- Job: keep the wearer's thigh off a bare metal plate and its screw heads, in a leg exoskeleton.
- The plate is 114 mm wide and 210 long. Measure from its middle. One liner covers each end.
- Each end is a fork, with two arms 24 mm wide along the plate's sides and a gap between them.
- Four M6 button heads, 10.5 mm across and 3.3 high, stand on each end: 47 mm to either side, at 58 and 94 mm from the middle. Staff undo them to set the leg's length.
- A cuff's pad covers the plate's middle up to 53 mm. Its face stands 14 mm above the plate.
- It must come off for washing. 200 are needed a year.

Cloth-faced foam, 9.5 mm thick on 2.5 mm of tape, sits 2 mm below the cuff's pad, so the cuff carries the leg and the liner only guards it. The screw heads lie 8.7 mm deep in 12 mm holes, where a key still reaches them.

The blank is 126 × 58 mm. It starts at 53 mm, against the cuff's pad, and ends at 111, so it overhangs the plate by 6 mm at the end and at both sides. It runs straight across the fork's gap. The nearer heads begin at 52.75 mm, just past the liner's edge, so their holes are open notches. The piece is symmetrical, so one shape fits both ends and both legs. It is cut flat with 6 mm outer corners.

Glued to the plate, the liner couldn't come off for washing. So a 20 mm square of hook-and-loop tape holds it on each arm: hooks stuck to the plate, loops sewn to the liner's back. Each square lies in the middle of its arm, midway between the two screw heads, 2 mm clear of their holes and of the arm's edges. The closed tape is about 2.5 mm thick. On top of it, 12 mm foam would stand 0.5 mm above the cuff's pad and take load from the cuff, so the foam is 9.5 mm. Beside the tape it hangs 2.5 mm off the plate; pressed down there, its face is still 6.2 mm above the screw heads.

The part in build123d (millimetres):

```python
"""Thigh liner. Its origin is the middle of the plate's face toward the wearer; Y runs to the end that it covers, and Z to the wearer. The screws' heads lie deep in its holes."""

from build123d import *

SHEET_CORNER = 6  # radius of the liner's outer corners


def grid(xs, ys):
    return [(x, y) for x in xs for y in ys]


RAIL_X = 47
SPLICE_ROWS = (58, 94)
LINER = (126, 58, 9.5)
LINER_Y = 82
LINER_HOLE = 12
TAPE = (20, 20, 2.5)  # hook-and-loop tape, drawn closed between plate and foam
TAPE_X, TAPE_Y = 45, 76  # the middle of an arm, midway between its screws

with BuildPart() as part:
    with BuildSketch(Plane.XY.offset(TAPE[2])):
        with Locations((0, LINER_Y)):
            RectangleRounded(*LINER[:2], SHEET_CORNER)
        with Locations(*grid((-RAIL_X, RAIL_X), [SPLICE_ROWS[0] - LINER_HOLE / 2])):
            SlotCenterToCenter(LINER_HOLE, LINER_HOLE, rotation=90, mode=Mode.SUBTRACT)
        with Locations(*grid((-RAIL_X, RAIL_X), SPLICE_ROWS[1:])):
            Circle(LINER_HOLE / 2, mode=Mode.SUBTRACT)
    extrude(amount=LINER[2])
    with BuildSketch():
        with Locations(*grid((-TAPE_X, TAPE_X), [TAPE_Y])):
            Rectangle(*TAPE[:2])
    extrude(amount=TAPE[2])

result = part.part
```
